This is a piece of silver armour for the upper right chest of a toy robot, seen from close up and knocked in play. The chest there is a smooth bulge, 83 mm wide and about 45 mm deep from the torso's seam plane, with a 3.2 mm hole 30.6 mm from its centre line. From that hole, a centre cover begins about 15 mm inboard at 12 mm below, and 17 mm inboard at 8 mm below. A lower plate's top edge runs from 13.2 mm below and 12.6 inboard, through 11.6 below and 2.2 inboard, to 9 below and 0.8 outboard. Between the centre cover and our plate the chest carries a pad 2.2 mm high; its edge toward us runs from 7 mm below and 14.4 inboard, through 2 below and 5.6 inboard, to 4 above and 6 inboard. The helmet's collar passes about 8 mm above at 5 mm inboard, and 15 mm above at 6 mm outboard. The arm turns beside the chest, its inner face 12 mm outboard. We need 100,000 a year.

Nothing loads this plate but knocks, so looks and a clean fit decide. I mould it in ABS, which takes silver paint and cements to the chest. The mould's parting follows the chest's curve, and the back of the plate lies 0.06 mm off the skin, room for cement only.

The plate is 2.6 mm thick with a raised crown of 3.8 mm, so it reads as armour from a distance. A slot about 8 mm long runs through its lower inner part.

One peg, 2.7 mm at its tip, reaches 3.6 mm below the chest's skin and sets the position; the curved seat keeps the plate from turning while the cement sets. The outline stays between cover, lower plate and collar, and steps round the chest's pad with over 1 mm to spare. At the side the plate stops 22.5 mm ahead of the seam plane, where it is still over 2 mm inboard of the arm.

CAD program (FreeCAD, mm):

```python
"""Brow right. X is the height above the floor that the robot stands on, Y runs from its centre line to its right, Z ahead from the torso's seam plane.
The chest's hole for the peg is at X 259.4, Y 30.6."""

import math
import FreeCAD as App
import Part
from FreeCAD import Vector

GLUE = 0.06  # cement gap under a plate
DRAFT = 1.5
RIB_DRAFT = 0.6
SKIRT = 3  # how far a form runs on past the parting before it is trimmed
TORSO_X = 41.6
CHEST = [(212, 30, 23, 2.3), (217, 36.4, 29.5, 2.3), (225, 40.4, 35.4, 2.3), (237, TORSO_X, 41, 2.25), (251, TORSO_X, 44.6, 2.2), (263, 41.4, 45.6, 2.2), (278, 40.6, 44, 2.2), (292, 38.6, 38, 2.2)]
BROW = [(247, 18.5, 1), (251, 16.6, 1), (256.5, 26, 1), (263.5, 25.6, 1), (272.5, 36.4, 1.5), (268, 43), (258.4, 43), (248.6, 28, 1)]
BROW_CROWN = [(258, 28.4, 0.5), (262.6, 28, 0.5), (268, 34.6, 0.5), (263, 35.6, 0.5), (256, 32.4, 0.5)]
BROW_SLOT, BROW_PEG = ((250.3, 20.8), (252.6, 28.4)), (259.4, 30.6)


def tan(angle):
    return math.tan(math.radians(angle))


def polar(radius, angle, centre=(0, 0)):
    return centre[0] + radius * math.cos(math.radians(angle)), centre[1] + radius * math.sin(math.radians(angle))


def bar(a, b, width, r=0):
    """Corners of a strip from a to b."""
    side = math.degrees(math.atan2(b[1] - a[1], b[0] - a[0])) + 90
    return [(*polar(way * width / 2, side, end), r) for end, way in ((a, -1), (b, -1), (b, 1), (a, 1))]


def outline(corners, z, inset=0.0):
    """A closed wire at height z, moved in by inset: corners (x, y, radius)."""
    points = [Vector(c[0], c[1], z) for c in corners]
    count = len(points)
    turn = math.copysign(1, sum(points[k - 1].cross(p).z for k, p in enumerate(points)))
    ways = [(p - points[k - 1]).normalize() for k, p in enumerate(points)]
    pairs = [(ways[k], ways[(k + 1) % count]) for k in range(count)]
    points = [p + Vector(0, 0, turn).cross(a + b) * (inset / (1 + a.dot(b))) for p, (a, b) in zip(points, pairs)]
    ends, edges = [], []
    for k, (corner, p, (a, b)) in enumerate(zip(corners, points, pairs)):
        if len(corner) < 3 or not corner[2]:
            ends.append((p, None, p))
            continue
        radius = max(corner[2] - inset * math.copysign(1, turn * a.cross(b).z), 0.2)
        room = 0.49 * min((p - points[k - 1]).Length, (points[(k + 1) % count] - p).Length)
        angle = a.getAngle(b)
        back = min(radius * math.tan(angle / 2), room)
        middle = p + (b - a).normalize() * (back * math.tan(angle / 4))
        ends.append((p - a * back, middle, p + b * back))
    for k, (start, middle, end) in enumerate(ends):
        edges.append(Part.LineSegment(ends[k - 1][2], start).toShape())
        if middle is not None:
            edges.append(Part.Arc(start, middle, end).toShape())
    return Part.Wire(edges)


def layers(corners, levels):
    """A loft through one outline at levels (z, inset)."""
    return Part.makeLoft([outline(corners, z, inset) for z, inset in levels], True, True)


def depth_at(form, at):
    """The height of a form's skin over a point."""
    line = Part.makeLine(Vector(*at, 200), Vector(*at, 0))
    return max(v.Z for v in line.common(form).Vertexes)


def rib(corners, tip, root, draft=RIB_DRAFT):
    """A rib that has its outline at the tip and thickens toward its root."""
    return layers(corners, [(tip, 0), (root, -abs(root - tip) * tan(draft))])


def pin(at, d, tip, root, lead, draft=RIB_DRAFT):
    """A round post that stands along Z and is d across at its tip, with a lead-in chamfer there."""
    nose = Part.makeCone(d / 2 - lead, d / 2, lead, Vector(*at, tip))
    post = Part.makeCone(d / 2, d / 2 + (root - tip) * tan(draft), root - tip - lead, Vector(*at, tip + lead))
    return nose.fuse(post)


def through(rows):
    """The values of rows at any x, on curves that pass through them and never overshoot."""
    xs = [r[0] for r in rows]
    rates = [[(v - u) / (b[0] - a[0]) for u, v in zip(a, b)] for a, b in zip(rows, rows[1:])]
    slopes = [rates[0], *([2 * p * q / (p + q) if p * q > 0 else 0 for p, q in zip(a, b)] for a, b in zip(rates, rates[1:])), rates[-1]]

    def at(x):
        x = min(max(x, xs[0]), xs[-1])
        k = min(sum(v <= x for v in xs), len(xs) - 1) - 1
        h = xs[k + 1] - xs[k]
        t = (x - xs[k]) / h
        return [(1 + 2 * t) * (1 - t) ** 2 * a + t * (1 - t) ** 2 * h * p + t * t * (3 - 2 * t) * b + t * t * (t - 1) * h * q for a, b, p, q in zip(rows[k], rows[k + 1], slopes[k], slopes[k + 1])]
    return at


def quarter(n):
    """Control points of a quarter section from its side to its crown. n: 2 an ellipse, 3 full, 6 nearly square."""
    raw = [[v ** (2 / n) for v in polar(1, angle)] for angle in (11, 34, 56, 79)]
    return [(a / raw[0][0], b / raw[-1][1]) for a, b in raw]


def hull(rows, inset=0.0, floor=-SKIRT, count=10):
    """Half of a flowing body along X, drafted down to floor, and moved in by inset.
    Rows: (x, half width, top, n)."""
    at = through(rows)
    first, last, pick = rows[0][0] + inset, rows[-1][0] - inset, min if inset > 0 else max

    def moved(x):
        ring = [(at(x + inset * math.sin(k * math.pi / 24)), inset * math.cos(k * math.pi / 24)) for k in range(-12, 13)]
        return x, pick(r[1] - d for r, d in ring), pick(r[2] - d for r, d in ring), at(x)[3]
    fine = [moved(first + (last - first) * k / 120) for k in range(121)]
    run = [0]
    for a, b in zip(fine, fine[1:]):
        run.append(run[-1] + math.hypot(b[0] - a[0], max(abs(b[1] - a[1]), abs(b[2] - a[2]))))
    spread, sections = through([(s, r[0]) for s, r in zip(run, fine)]), []
    for k in range(count):
        x, half, high, n = moved(spread(run[-1] * k / (count - 1))[1])
        lean = min(tan(DRAFT), 0.3 * half / high)
        side = [(1, floor), (1, floor / 4), *((a, b * high) for a, b in quarter(n))]
        points = [(-a, h) for a, h in side] + side[::-1]
        tilt = tan(DRAFT) * math.cos(math.pi * k / (count - 1)) ** 3
        points = [Vector(x + tilt * h, a * (half - lean * h), h) for a, h in points]
        crown = Part.BSplineCurve()
        crown.buildFromPolesMultsKnots(points, [4] + [1] * 8 + [4], [float(knot) for knot in range(10)], False, 3)
        sections.append(Part.Wire([crown.toShape(), Part.makeLine(points[-1], points[0])]))
    return Part.makeLoft(sections, True, False, False, 8)


def patch(form, corners, floor=0.5):
    """The part of a form that lies within an outline: a raised panel when the form is grown."""
    return form.common(layers(corners, [(floor, 0), (floor + 60, 60 * tan(RIB_DRAFT))]))


def chest_hull(inset):
    return hull(CHEST, inset)


def plate_on(form, corners, thick, floor=0.5):
    """An armour plate that lies on a form."""
    return patch(form(-thick - GLUE), corners, floor)


def peg_into_chest(at, height):
    skin = depth_at(chest_hull(0), at)
    return pin(at, 2.7, skin - 3.6, skin + height, lead=0.3)


def make_brow_right():
    brow = plate_on(chest_hull, BROW, 2.6, 22.5).fuse(plate_on(chest_hull, BROW_CROWN, 3.8))
    brow = brow.cut(chest_hull(-GLUE)).cut(rib(bar(*BROW_SLOT, 2.2, 1), 30, 60))
    return brow.fuse(peg_into_chest(BROW_PEG, 1.6)).removeSplitter()


result = make_brow_right()
Part.show(result)
```
